- Serves two pivots in a drone's folding arm: the elbow, and the pin where three push rods pull on the forearm. One part for both is wanted.
- Datum: the arm's middle plane; everything is symmetrical about it.
- Elbow: two 686 bearings (6 bore) at 15 to 20, then link plates with 6 mm bores from 20.5 to 23.5.
- Rod pin: polymer bushes (6 bore, 5 wide) at 0 and ±13, forearm plates with 6 mm bores from 17 to 20, then caps with 6 mm seats that end at 23.5.
- M3 screws hold washers or caps at both ends.
- Load: 328 N from the rods together, at the drive's rated peak.
- It must slide out for service.
- Rain and grit; no lubrication.
- 60 a year.

Polymer bushes run on this shaft in the rain, so it needs a smooth surface that doesn't rust. Stainless 303 turns well and is ground over its whole length, then passivated.

The diameter is 5.98, so it slides through bearings and plates of 6 mm. At 47 long it ends level with the link's seat at the elbow and fills the caps at the rod pin. The same piece thus fits both places.

As a rod pin it rests in the plates at ±18.5, with 109 N at each rod. The moment in the middle is 164 × 18.5 − 109 × 13 = 1,617 N·mm, or 77 MPa, about a third of what 303 yields at.

Each end has an M3 thread 10 deep. The tap drill stops about 11.5 from the end, so the middle stays solid.

CAD program (FreeCAD, mm):

```python
"""Pivot shaft. Z runs along it from one end, so the arm's middle plane lies at z = 23.5."""

import math
import FreeCAD as App
import Part
from FreeCAD import Vector

PITCH = {2: 0.4, 2.5: 0.45, 3: 0.5, 4: 0.7}
DRILL_POINT = 140
LEAD_IN = 0.3
SLIP = 0.02
PIVOT_D = 6
PIVOT_L = 47
Z = Vector(0, 0, 1)


def point_length(d):
    return d / 2 / math.tan(math.radians(DRILL_POINT / 2))


def pilot_depth(d, depth):
    return depth + 2 * PITCH[d]


def tapped(at, way, d, depth):
    """A blind thread, with its tap drill running on below it."""
    core, end = d - PITCH[d], pilot_depth(d, depth)
    thread = Part.makeCylinder(d / 2, depth, at, way)
    drill = Part.makeCylinder(core / 2, end, at, way)
    point = Part.makeCone(core / 2, 0, point_length(core), at + way * end, way)
    return thread.multiFuse([drill, point]).removeSplitter()


d = PIVOT_D - SLIP
length = PIVOT_L
depth = 10

r = d / 2
bar = Part.makeCylinder(r, length)
bar = bar.makeChamfer(LEAD_IN, [e for e in bar.Edges if isinstance(e.Curve, Part.Circle)])
bar = bar.cut(tapped(Vector(0, 0, 0), Z, 3, depth))
bar = bar.cut(tapped(Vector(0, 0, length), -Z, 3, depth))

result = bar.removeSplitter()
Part.show(result)
```
